Just behind a robot's turning tool flange, a bracket for the hose must be held still by the last reducer's case. Measured back from the flange's face, the 200 mm flange ends at 20 mm, the bracket's foot needs a seat at 21 mm with two M8 screws 22 mm apart, 142 mm from the axis, and the case has a 152 mm nose from 52 to 75 mm; four loose spacers on the case's shoulder end at 66 mm, on a 170 mm circle, where M8 × 70 screws pass on through 9 mm of spacer and 20 mm of case. The hose pulls with up to 200 N, 268 mm from the axis, and 300 are built a year.

The two seats lie 45 mm apart, so I mill the collar from 50 mm plate and face both sides to that size: rolled plate can be several tenths of a millimetre out, and the turning flange is only 1 mm away. Aluminium is enough: the hose bends the tab's root with 200 N × 173 mm, about 30 MPa in a section of 48 × 12 mm.

The ring is 190 mm across and its 152.2 mm bore centres on the nose over 14 mm. Counterbores 19 mm deep sink the screw heads clear of the turning flange. They leave 26 mm of collar under each head, so a 70 mm screw still has 15 mm in its thread.

Only the tab needs to reach the bracket. It is thinned to 12 mm outside the ring, with 11 mm fillets where the two meet.

The part in CadQuery (millimetres):

```python
"""Flange collar."""

import cadquery as cq

LEAD_IN = 0.8
SLIP = 0.1
CASE6_CIRCLE = 85
COLLAR_RADIUS, COLLAR_SPAN, COLLAR_TAB, TAB_HALF, TAB_TOP = 95, (21, 66), -156, 24, 33

tab = (
    cq.Workplane("XY", origin=(0, 0, COLLAR_SPAN[0]))
    .center(0, COLLAR_TAB / 2)
    .rect(2 * TAB_HALF, -COLLAR_TAB)
    .extrude(TAB_TOP - COLLAR_SPAN[0])
    .edges("|Z and <Y")
    .fillet(6)
)

collar = (
    cq.Workplane("XY", origin=(0, 0, COLLAR_SPAN[0]))
    .circle(COLLAR_RADIUS)
    .extrude(TAB_TOP - COLLAR_SPAN[0])
    .union(tab)
    .edges("|Z")
    .edges(cq.selectors.BoxSelector((-30, -100, COLLAR_SPAN[0]), (30, -80, TAB_TOP)))
    .fillet(11)
)

collar = collar.union(
    cq.Workplane("XY", origin=(0, 0, TAB_TOP))
    .circle(COLLAR_RADIUS)
    .extrude(COLLAR_SPAN[1] - TAB_TOP)
)

collar = (
    collar.copyWorkplane(cq.Workplane("XY", origin=(0, 0, COLLAR_SPAN[1])))
    .hole(152 + 2 * SLIP)
    .faces(">Z")
    .edges(cq.selectors.RadiusNthSelector(0))
    .chamfer(LEAD_IN)
)

collar = (
    collar.copyWorkplane(cq.Workplane("XY", origin=(0, 0, TAB_TOP)))
    .pushPoints([(-11, -142), (11, -142)])
    .hole(8)
)

underside = cq.Plane(origin=(0, 0, COLLAR_SPAN[0]), xDir=(1, 0, 0), normal=(0, 0, -1))
collar = (
    collar.copyWorkplane(cq.Workplane(underside))
    .polarArray(CASE6_CIRCLE, 45, 360, 4)
    .cboreHole(9, 14, 19)
)

result = collar
```
